- The case's hot air leaves through a slotted deflector, the leaning top of each cover. Between each end of it and the side wall is an open gap of 21.2 mm. This part guards that gap.
- Nothing over 10 mm across may pass; IP23 itself asks for 12.5.
- Datum: the knee where the deflector starts, on its outer face. It leans 35° into the case, is 122 long and 1.9 thick.
- The hood's underside is 108.5 vertically above the knee.
- The side wall is flat 1.52 mm steel, painted after this part is on it.
- The cover comes off outward, deflector included, with this part left in place.
- No load but handling; outdoor air.
- 8,000 a year; a small press is available.

Since the cover must come away outward, the guard has to stand behind the deflector and belong to the side wall. An L of 1.52 mm DC01 does it: a 20 mm lap for spot welds, and a 25 mm leg that crosses the 21.2 gap and reaches 3.8 behind the deflector's end.

The leg stands 5 behind the deflector's outer face, so 3.1 stays open between them: too narrow for a 10 mm ball, and room for the cover to move. The length is 130. Starting 2 above the knee, the angle ends about 3.2 under the hood. The top sets the 5: above the deflector's upper end, a ball can slip in sideways between hood, leg and deflector. With the leg 9 behind, a ball of up to 11.6 would pass. That is under the 12.5 of IP23, but 1.6 over the limit of 10. At 5, the largest that passes is 9.5. The model holds the angle alone; its place is noted at the top.

The blank is a plain rectangle. At 8,000 a year it is sheared from strip without scrap, bent once and tumbled. It is powder coated together with the wall.

The model, in build123d:

```python
"""Vent baffle. Shuts the way round a deflector's end. Its lap lies on z = 0, spot welded to the side.
Origin: halfway along the outer corner of the bend, not at the knee; x runs into the case, y along the deflector.
Place: the leg 5 behind the deflector's outer face, the lower end 2 above the knee."""

from build123d import *

SHEET = 1.52  # 16 gauge
SHEET_R = SHEET  # inside the bend
BAFFLE_L, BAFFLE_W, BAFFLE_LAP = 130, 25, 20  # an angle behind each end of a deflector


def bent_section(path, t, r):
    """Section of sheet t thick, bent to the inside radius r. The metal lies to the left of path."""
    points = [Vector(*p) for p in path]
    ways = [(b - a).normalized() for a, b in zip(points, points[1:])]
    lefts = [Vector(-w.Y, w.X) for w in ways]
    across = [p + (a + b) * (t / (1 + a.dot(b))) for p, a, b in zip(points, lefts[:1] + lefts, lefts + lefts[-1:])]
    with BuildSketch(mode=Mode.PRIVATE) as section:
        Polygon(*points, *reversed(across), align=None)
        for k in range(1, len(points) - 1):
            inner, outer = (across[k], points[k]) if ways[k - 1].cross(ways[k]).Z > 0 else (points[k], across[k])
            for corner, radius in ((inner, r), (outer, r + t)):
                fillet(section.vertices().sort_by_distance(corner)[0], radius)
    return section.sketch


with BuildPart() as baffle:
    with BuildSketch(Plane.XZ):
        add(bent_section([(0, BAFFLE_W), (0, 0), (BAFFLE_LAP, 0)], SHEET, SHEET_R))
    extrude(amount=BAFFLE_L / 2, both=True)

result = baffle.part
```
